Two upright frames form the nose of a camera drone and hold the camera between them. Datum: the middle of the frame, x forward, y up; the plates above and below lie at y ±14.

- M3 screws enter 3.5 mm from below at x -1 and 12, and from above at x 2.
- A soft camera insert is pressed in by hand from the inboard side. Its plug suits a wall 2 mm thick and an opening 11.6 mm high and 17 mm long at mid-height, leaning back 35°, with corner radii of 2.4 and 6 mm.
- The insert's flange needs a flat 13 mm high round the opening.
- The battery deck may press down on one frame with its full 33 N.
- Crashes reach it from the front; wet carbon laminate touches it above and below.
- One shape for both sides.
- 3,000 a year.

A thin wall has to end in edges thick enough for M3 threads. That calls for a 2 mm web between two 5 mm wide flanges, milled from 7075-T6 aluminium with a channel from each side. The piece is the same on both faces, so it fits port and starboard.

The flanges are 5.5 mm high. Threads run 5 mm deep, three pitches past the screw tips. The drill goes to 5.8 mm, and the 2 mm fillets between flange and web keep it covered. Those fillets still leave 13 mm of flat for the insert.

The front edge leans back 35° above mid-height and the rear edge below it, parallel to the opening. This leaves strips at least 4.6 mm wide on either side of it: 33 N over two of them gives under 2 MPa of direct compression. Both rims of the opening have a 0.4 mm chamfer, one to lead the plug in and one for it to snap behind.

Tumbling takes off burrs, and a 10 µm anodised layer separates the metal from the carbon.

The part in build123d (millimetres):

```python
"""Side frame."""

import math
from build123d import *

PLATE_T = 2.5
ARM_T = 5.5
SHORT_POST = 20
LONG_POST = SHORT_POST + ARM_T + PLATE_T
M3 = 3
M3_CORE = 2.5
M3_SINK = 3.4
DRILL_ANGLE = 140
CAGE_TOP_SCREW = 66
CAGE_FOOT_SCREW = 63
BUMPER_SCREW = 76
CAMERA_Y = 64
CAGE_T, CAGE_WEB = 5, 2  # the frames stand 22 mm apart, the widest standard camera
CAGE_FLANGE, CAGE_FILLET = 5.5, 2
CAGE_BEVEL = 1
WINDOW_CHAMFER = 0.4  # leads the insert in on one side and takes its bead on the other
CAGE_HALF, CAGE_END, CAGE_KNEE, CAGE_KNEE_RADIUS = LONG_POST / 2, 15, -0.5, 8
CAGE_SLANT = 35
CAGE_TAP, CAGE_DRILL = 5, 5.8  # the tap goes three pitches past the tips of the screws
WINDOW = (8.5, 5.8, 2.4, 6)


def anticlockwise(corners):
    area = sum(a[0] * b[1] - a[1] * b[0] for a, b in zip(corners, corners[1:] + corners[:1]))
    return corners if area > 0 else corners[::-1]


def rounded(corners):
    """A face through corners (x, y, radius)."""
    corners = anticlockwise(corners)
    with BuildSketch(mode=Mode.PRIVATE) as sketch:
        with BuildLine():
            FilletPolyline([c[:2] for c in corners], radius=[c[2] for c in corners], close=True)
        make_face()
    return sketch.face()


def lozenge(half_length, half_height, sharp, blunt, grow=0):
    """A rounded parallelogram that leans back like the nose; it is the same when turned by 180 degrees."""
    slant = math.radians(CAGE_SLANT)
    x, y = half_length + grow / math.cos(slant), half_height + grow
    half = [(x + y * math.tan(slant), -y, sharp + grow), (x - y * math.tan(slant), y, blunt + grow)]
    return rounded(half + [(-a, -b, r) for a, b, r in half])


def cage_outline():
    lean = (CAGE_HALF - CAGE_KNEE) * math.tan(math.radians(CAGE_SLANT))
    half = [(CAGE_END, -CAGE_HALF, 0), (CAGE_END, CAGE_KNEE, CAGE_KNEE_RADIUS), (CAGE_END - lean, CAGE_HALF, 0)]
    return rounded(half + [(-x, -y, r) for x, y, r in half])


def tapped_hole(thread, drill):
    """A blind M3 hole from z = 0 down, with its drill's point."""
    point = M3_CORE / 2 / math.tan(math.radians(DRILL_ANGLE / 2))
    mouth = [(M3_SINK / 2, 0), (M3 / 2, (M3 - M3_SINK) / 2)]
    with BuildPart(mode=Mode.PRIVATE) as hole:
        with BuildSketch(Plane.XZ):
            Polygon((0, 0), *mouth, (M3 / 2, -thread), (M3_CORE / 2, -thread), (M3_CORE / 2, -drill), (0, -drill - point), align=None)
        revolve(axis=Axis.Z)
    return hole.part


CAGE_HOLES = [(CAGE_TOP_SCREW - CAMERA_Y, 1), (CAGE_FOOT_SCREW - CAMERA_Y, -1), (BUMPER_SCREW - CAMERA_Y, -1)]  # x, and the flange: upper or lower

with BuildPart() as frame:
    extrude(cage_outline(), CAGE_T / 2, both=True)
    rims = frame.edges().group_by(Axis.Z)[0] + frame.edges().group_by(Axis.Z)[-1]
    chamfer(rims.filter_by(lambda e: e.center().X > 0 and abs(e.center().Y) < CAGE_HALF - 1), CAGE_BEVEL)
    # A channel in each side leaves a web between two flanges
    with BuildSketch(Plane.YZ):
        with Locations((0, CAGE_WEB / 2 + CAGE_T / 2), (0, -CAGE_WEB / 2 - CAGE_T / 2)):
            RectangleRounded(2 * (CAGE_HALF - CAGE_FLANGE), CAGE_T, CAGE_FILLET)
    extrude(amount=CAGE_END + 1, both=True, mode=Mode.SUBTRACT)
    extrude(lozenge(*WINDOW), CAGE_T, both=True, mode=Mode.SUBTRACT)
    chamfer(frame.edges(Select.LAST).filter_by(lambda e: abs(e.center().Z) > CAGE_WEB / 4), WINDOW_CHAMFER)
    with Locations([Location((x, up * CAGE_HALF, 0), (-90 * up, 0, 0)) for x, up in CAGE_HOLES]):
        add(tapped_hole(CAGE_TAP, CAGE_DRILL), mode=Mode.SUBTRACT)

result = frame.part
```
